When a water pump of about 130 kg is put into its cradle, someone has to hold it while eight M12 bolts are started. We want a ledge on each cheek to do that instead.

Datum is the pump's axis and its lower joint, z up, y toward the cradle's back. The cheeks' inner faces are at x = ±196.5 and begin at z = 45. The pump has a pad on each side, with its outer face at x = ±195, from y = -60 to 60 and with its lower edge at z = 67, sloping down 2° inward. Below the pads the pump's body reaches x = ±168. The pump comes in from the front.

Once bolted, the pump must not be forced up by the ledges. They get wet and muddy. Quantity: 160 a year.

Each ledge carries half the pump, about 0.65 kN, and only during fitting. A piece of 20 mm square bar in S355, sawn to 80 mm and welded to the cheek, is ample and needs no other work. It is welded at its two ends only, as a bead along its top would lie in the pad's way. With a 3 mm throat the front weld sees less than 100 MPa, even if the pump leans forward and that weld takes the ledge's whole load. The long seams are sealed before painting.

At 20 mm wide it reaches in to x = 176.5. The pad then overlaps it by 18.5 mm and, being sloped, bears on its inner edge. The pump's body passes with 8.5 mm to spare.

It is welded on with its top at z = 63, 4 mm under the pad's outer edge and 3.35 mm under it at the ledge's inner end. With its top at z = 66 it would have only 0.35 mm there, and that is too little. The pad's lower edge is cast and the ledge is welded on, and each can be 1 mm out, so the ledge could push the pump up. Even where both are true, the cheeks' 13.5 mm holes would let the bolts in while the pump still rested on the ledge. At z = 63 it still lies 1.35 mm under the pad when both errors add up. In their holes the bolts let the pump sink by only 0.75 mm, so they carry it in service. The ledge's underside stands 2 mm below the cheek's edge, which does no harm. During fitting the pump sits about 3.4 mm low, and the hoist lifts it by that much to start the bolts. The model below draws only the bar; its height is set when it is welded to the cheek.

Along y it runs from -20 to 60. It starts ahead of the pump's axis, so the pump's weight lies over it, and the front of the cradle stays open. But the pump is top-heavy. Its centre of gravity lies about 200 mm above the ledges and only about 25 mm behind their front ends, so a lean of 7°, or a push of about 45 N at the top of its motor, tips it out. The ledges take the weight but can't keep the pump upright: it must stay on the hoist until its bolts are tight. So the ledges don't do all that was wanted of them: while the bolts are started the hoist holds the pump, and the ledges only catch it if it sinks.

The part in OpenSCAD (millimetres):

```openscad
// Pump rest. The pump's pad lies on it until the hoist lifts the pump to its bolts.
// It is drawn on end: z = 0 is its rear end, at the cradle's y = 60, z runs to the front and y is up.
// It is welded on with its top at the cradle's z = 63, clear of the pad once the pump is bolted

$fn = 96;

PUMP_REST = [20, 20, 80];

module plate(size) {
    translate([-size.x / 2, -size.y / 2, 0])
        cube(size);
}

plate(PUMP_REST);
```
